This plate carries a roller brush and its belt drive on a hinged frame, in the wet; we need 400 a year. Sizes in mm, from the axis of the 25 pivot tube: x to the brush, y up.

Inner face: at x 235 a 25x42x9 ball bearing, flush, loaded to 926 N. Round it, a carrier with a 48 spigot, 2 long, and four 4.5 holes on a 58 circle. Round the tube, a hub with four 5.5 holes on a 54 circle and a 4 dowel at x -27. Both circles start at 45 degrees.

Outer face: a 10x72 rail at x 97, tapped M5 at y 0 and ±24, with two dowels, 4 across, at y ±12; a motor bracket with M5 screws at (31,-22), (65,-22), (51,25) and (67,25), the last two running through to a bar.

Edges, at y ±36: skid and pipe bracket, with 4.5 holes at x 192 and 228.

The bearing settles the thickness. In 10 mm plate its 9 mm width fits flush and leaves a 1 mm lip, bored 39 mm, behind it. I use 6061-T6, laser-cut to 307 x 72 mm with a round nose. Bores, pocket and face holes are then milled in one set-up, because the distance from pivot to brush and the squareness of the seat depend on them.

The seat is 41.98 mm, a light press. A 48 mm recess, 2.2 mm deep, centres the carrier and still leaves about 6.3 mm of full seat: 926 / (42 x 6.3) = 3.5 MPa, which is little for this alloy.

Hub, carrier and the bracket's lower screws go into threads in the plate, so they need no nuts. Rail screws pass through, and reamed holes take the dowels. Four M4 threads in the edges hold skid and pipe bracket. A pocket of 98 x 40 mm, 6 mm deep, between rail and bearing saves about 63 g.

CAD program (FreeCAD, mm):

```python
"""Drive arm."""

import math
import FreeCAD as App
import Part
from FreeCAD import Vector

PITCH = {3: 0.5, 4: 0.7, 5: 0.8, 6: 1, 8: 1.25}
CLEAR = {3: 3.4, 4: 4.5, 5: 5.5, 6: 6.6, 8: 9}
BEARINGS = {"6001": (12, 28, 8, 17.1), "6002": (15, 32, 9, 20.4), "6905": (25, 42, 9, 30.5)}  # bore, outside, width, inner ring
DOWEL_D = 4
LEAD = 0.5  # lead-in chamfer
TIGHT = 0.02
SLIDING = 0.02
POCKET_DEEP, POCKET_R = 6, 7  # lightening pockets in the inner faces of plates and arms
LIP_D = 39
ARM_L = 235
ARM_W = 72
ARM_T = 10
RAIL_X = 97
RAIL_SCREW_Y = (-24, 0, 24)
RAIL_DOWEL_Y = (-12, 12)
ARM_POCKET = (157, 0, 98, 40)
EDGE_SCREW_X = (192, 228)
TUBE_BORE = 25.1
HUB_BOLT_R = 27
STAY_Y = 25
STAY_SCREW_X = (51, 67)
CARRIER_D = 48
CARRIER_SPIGOT = 2
CARRIER_BOLT_R = 29
MOTOR_X = 48
MOUNT_LOW = [(MOTOR_X + side * 17, -22) for side in (-1, 1)]
MOUNT_HIGH = [(x, STAY_Y) for x in STAY_SCREW_X]
Y = Vector(0, 1, 0)
Z = Vector(0, 0, 1)


def polar(r, angle):
    return r * math.cos(math.radians(angle)), r * math.sin(math.radians(angle))


def corners(r):
    """Four bolts on a circle, at the corners of a square."""
    return [polar(r, 45 + 90 * k) for k in range(4)]


def drilled(at, along, d, depth, **more):
    return {"at": Vector(*at), "along": along, "d": d, "depth": depth, **more}


def tapped(at, along, m, depth, through=False):
    pitch = PITCH[m]
    return drilled(at, along, round(m - pitch + 0.04, 1), depth + 3 * pitch, tap=m, tap_depth=depth + 2 * pitch * through)


def reamed(at, along, depth, play=0.0):
    """A dowel's hole: it is pressed into one, and slides into one with play."""
    return drilled(at, along, DOWEL_D - 0.1, depth, ream=DOWEL_D + play)


def revolved(points):
    """A round piece about Z, from the (radius, z) points of half its section."""
    outline = [Vector(r, 0, z) for r, z in points]
    face = Part.Face(Part.makePolygon(outline + outline[:1]))
    return face.revolve(Vector(0, 0, 0), Z, 360)


def cut_holes(part, holes):
    """Cuts drilled, tapped, reamed and countersunk holes into the part."""
    tools = []
    for hole in holes:
        r, deep, wide = hole["d"] / 2, hole["depth"], hole.get("tap", hole.get("ream", hole["d"])) / 2
        full, mouth = hole.get("tap_depth", deep), hole.get("countersink", 0) / 2
        wall = [(mouth, 0), (wide, mouth - wide)] if mouth else [(wide, 0)]
        wall += [(wide, full), (r, full), (r, deep)] if full < deep else [(wide, deep)]
        tool = revolved([(0, 0), *wall, (0, deep + r / math.tan(math.radians(59)))])
        tool.Placement = App.Placement(hole["at"], App.Rotation(Z, hole["along"]))
        tools.append(tool)
    return part.cut(tools)


def cut_pockets(part, pockets):
    """Cuts pockets (x, y, length, width) into the face z = 0 of the part."""
    for x, y, length, width in pockets:
        pocket = Part.makeBox(length, width, POCKET_DEEP, Vector(x - length / 2, y - width / 2, 0))
        upright = [e for e in pocket.Edges if e.BoundBox.ZLength > POCKET_DEEP / 2]
        part = part.cut(pocket.makeFillet(POCKET_R, upright))
    return part


def through(points, d, t):
    return [drilled((x, y, t), -Z, d, t + 1) for x, y in points]


def threaded(points, m, t):
    return [tapped((x, y, t), -Z, m, t, True) for x, y in points]


SEAT_D, SEAT_DEEP = BEARINGS["6905"][1] - TIGHT, BEARINGS["6905"][2]
RAIL_SCREWS = [(RAIL_X, y) for y in RAIL_SCREW_Y]
RAIL_DOWELS, HUB_DOWEL = [(RAIL_X, y) for y in RAIL_DOWEL_Y], (-HUB_BOLT_R, 0)
EDGE_HOLES = [tapped((x, side * ARM_W / 2, ARM_T / 2), Y * -side, 4, 9) for x in EDGE_SCREW_X for side in (1, -1)]  # for pipe bracket and skid
END_PLATE_HOLES = through(RAIL_SCREWS, CLEAR[5], ARM_T) + [reamed((*at, ARM_T), -Z, ARM_T + 2, SLIDING) for at in RAIL_DOWELS] + EDGE_HOLES
ARM_HOLES = END_PLATE_HOLES + threaded(corners(HUB_BOLT_R), 5, ARM_T) + [reamed((*HUB_DOWEL, ARM_T), -Z, ARM_T + 2, SLIDING)]
CARRIER_BOLTS, CARRIER_SEAT = [(ARM_L + x, y) for x, y in corners(CARRIER_BOLT_R)], CARRIER_SPIGOT + 0.2
DRIVE_ARM_HOLES = ARM_HOLES + through(MOUNT_HIGH, CLEAR[5], ARM_T) + threaded(MOUNT_LOW, 5, ARM_T) + threaded(CARRIER_BOLTS, 4, ARM_T)
back = -ARM_W / 2
recess = CARRIER_SEAT

# plate with a round end
sides = Part.makePolygon([
    Vector(ARM_L, ARM_W / 2, 0),
    Vector(back, ARM_W / 2, 0),
    Vector(back, -ARM_W / 2, 0),
    Vector(ARM_L, -ARM_W / 2, 0),
])
end = Part.Arc(Vector(ARM_L, -ARM_W / 2, 0), Vector(ARM_L + ARM_W / 2, 0, 0), Vector(ARM_L, ARM_W / 2, 0))
outline = Part.Wire([*sides.Edges, end.toShape()])
plate = Part.Face(outline).extrude(Z * ARM_T)
back_corners = [e for e in plate.Edges if e.CenterOfMass.x < back + 0.01 and e.BoundBox.ZLength > ARM_T / 2]
plate = plate.makeFillet(3, back_corners)

# bearing seat, with the carrier's recess
mouth = [(CARRIER_D + 2 * LEAD, 0), (CARRIER_D, LEAD), (CARRIER_D, recess)]
section = [(0, 0), *mouth, (SEAT_D + 2 * LEAD, recess), (SEAT_D, recess + LEAD), (SEAT_D, SEAT_DEEP), (LIP_D, SEAT_DEEP), (LIP_D, ARM_T), (0, ARM_T)]
seat = revolved([(d / 2, z) for d, z in section])
plate = plate.cut(seat.translated(Vector(ARM_L, 0, 0)))

# tube bore
plate = plate.cut(Part.makeCylinder(TUBE_BORE / 2, ARM_T))
plate = plate.cut(Part.makeCone(TUBE_BORE / 2 + LEAD, TUBE_BORE / 2, LEAD))

plate = cut_pockets(plate, [ARM_POCKET])
plate = cut_holes(plate, DRIVE_ARM_HOLES)

result = plate
Part.show(result)
```
